Two arms, one at each end, swing a dust blade over the outside of a robot vacuum's roller chamber. Angles are measured at the roller's axis, from horizontal rearwards, up and over to the front. Each arm slides round a wall of 21.7 mm radius, between side faces 8.5 mm apart and under a keeper at 26.6 mm radius. A nylon pinion, module 0.8 with 14 teeth, drives it from an axis at 47° and 31.2 mm out. The blade hangs on a 2.4 mm pin, 26.5 mm from the roller's axis, which travels from 122° to 163°. If the blade jams, one arm may have to take 0.49 N m. There is dust and no lubrication. The number needed is 200,000 a year.

With the roller's chamber in the middle there is no room for a hub, so the arm is an arc that uses the chamber's wall as its bearing. Acetal slides on it dry and pairs well with the nylon pinion.

The centre distance fixes 64 teeth on the full circle, of which I keep only a part. The 41° stroke uses 41 / 5.6 = 7.3 pitches, so the toothed stretch runs 8.5 pitches behind the pinion's line and 2.5 ahead of it. A jam puts 0.49 / 0.0256 = 19 N on a tooth, or about 8 MPa at its root over the 7.6 mm that the pinion covers.

The arc's inside radius is 21.9 mm and its outside 26.4 mm, which leaves 0.2 mm to the wall and to the keeper. It is 8 mm wide. Beyond the teeth, a groove 5.5 mm deep evens out the wall so that the arc doesn't warp. A 5.8 mm eye with a 2.7 mm hole takes the pin. The teeth run straight across, so one moulding serves both ends.

CAD program (build123d, mm):

```python
"""Blade link."""

from math import acos, cos, degrees, pi, radians, sin, sqrt, tan
from build123d import *

LEFT, RIGHT = SIDES = (-1, 1)
DRAFT = 0.6
TUNNEL_R = 21.7
COARSE = 0.8
BACKLASH = 0.12
LINK_TEETH = 64


def polar(centre, radius, angle):
    return centre[0] + radius * cos(radians(angle)), centre[1] + radius * sin(radians(angle))


PINION_ANGLE = 47
LINK_Y = (127, 135)
LINK_EYE_R = 26.5
LINK_UP = 122
BLADE_T = 2.4


def disc(d, at=(0, 0)):
    return Face(Wire.make_circle(d / 2, Plane((at[0], at[1], 0))))


def discs(d, points):
    return [disc(d, at) for at in points]


def sector(centre, r0, r1, a0, a1):
    arcs = [Edge.make_three_point_arc(*[polar(centre, r, a) for a in (a0, (a0 + a1) / 2, a1)]) for r in (r0, r1)]
    face = Face(Wire([*arcs, *[Edge.make_line(polar(centre, r0, a), polar(centre, r1, a)) for a in (a0, a1)]]))
    return face if face.normal_at().Z > 0 else -face


def faces_of(sketch):
    return [face for item in sketch for face in item.faces()] if isinstance(sketch, list) else sketch.faces()


def drafted(sketch, z0, z1, draft=DRAFT, r=0):
    """Prisms of true size at z0 that narrow toward z1, where r rounds their edges; a negative draft widens them."""
    prisms = [Solid.extrude(Pos(0, 0, z0) * face, (0, 0, z1 - z0)) for face in faces_of(sketch)]
    if draft:
        neutral = Plane((0, 0, z0), z_dir=(0, 0, z1 - z0))
        prisms = [p.draft([f for f in p.faces() if abs(f.normal_at().Z) < 0.5], neutral, draft) for p in prisms]
    return [p.fillet(r, at_height(p.edges(), z1)) for p in prisms] if r else prisms


def pad(sketch, z0, z1, draft=DRAFT, r=0):
    add(drafted(sketch, z0, z1, draft, r))


def pocket(sketch, z0, z1, draft=DRAFT, r=0):
    add(drafted(sketch, z0, z1, draft, r), mode=Mode.SUBTRACT)


def at_height(edges, z):
    return ShapeList(edge for edge in edges if all(abs((edge @ t).Z - z) < 0.001 for t in (0, 0.5, 1)))


def holes(d, points, z0, z1):
    pocket(discs(d, points), z0, z1, 0)


def teeth(module, count, shift=0):
    """A 20 degree involute gear with a tooth on +x."""
    pitch = module * count / 2
    base, tip, root = pitch * cos(radians(20)), pitch + module * (1 + shift), pitch - module * (1.25 - shift)
    involute = lambda r: sqrt((r / base) ** 2 - 1) - acos(base / r)
    half = lambda r: degrees((module * (pi / 2 + 2 * shift * tan(radians(20))) - BACKLASH / 2) / (2 * pitch) + involute(pitch) - involute(max(r, base)))
    start, edges = max(root, base), []
    for k in range(count):
        at = lambda r, way: polar((0, 0), r, 360 * k / count + way * half(r))
        for way in SIDES:
            edges.append(Edge.make_three_point_arc(at(start, way), at((start + tip) / 2, way), at(tip, way)))
            if start > root:
                edges.append(Edge.make_line(at(root, way), at(start, way)))
        edges.append(Edge.make_line(at(tip, -1), at(tip, 1)))
        edges.append(Edge.make_line(at(root, 1), polar((0, 0), root, 360 * (k + 1) / count - half(root))))
    face = Face(Wire(edges))
    return face if face.normal_at().Z > 0 else -face


inner, tip, width = TUNNEL_R + 0.2, COARSE * (LINK_TEETH / 2 + 1), LINK_Y[1] - LINK_Y[0]
eye, pitch = polar((0, 0), LINK_EYE_R, LINK_UP), 360 / LINK_TEETH
with BuildPart() as link:
    pad((Rot(0, 0, PINION_ANGLE) * teeth(COARSE, LINK_TEETH)) & sector((0, 0), inner, 30, PINION_ANGLE - 8.5 * pitch, PINION_ANGLE + 3 * pitch), 0, width, 0)
    pad([sector((0, 0), inner, tip - 0.01, PINION_ANGLE + 2.5 * pitch, LINK_UP), disc(5.8, eye)], 0, width, 0)
    pocket(sector((0, 0), inner + 1.5, tip - 1.5, PINION_ANGLE + 4 * pitch, LINK_UP - 9), width, 2.5)
    holes(BLADE_T + 0.3, [eye], 0, width)

result = link.part
```
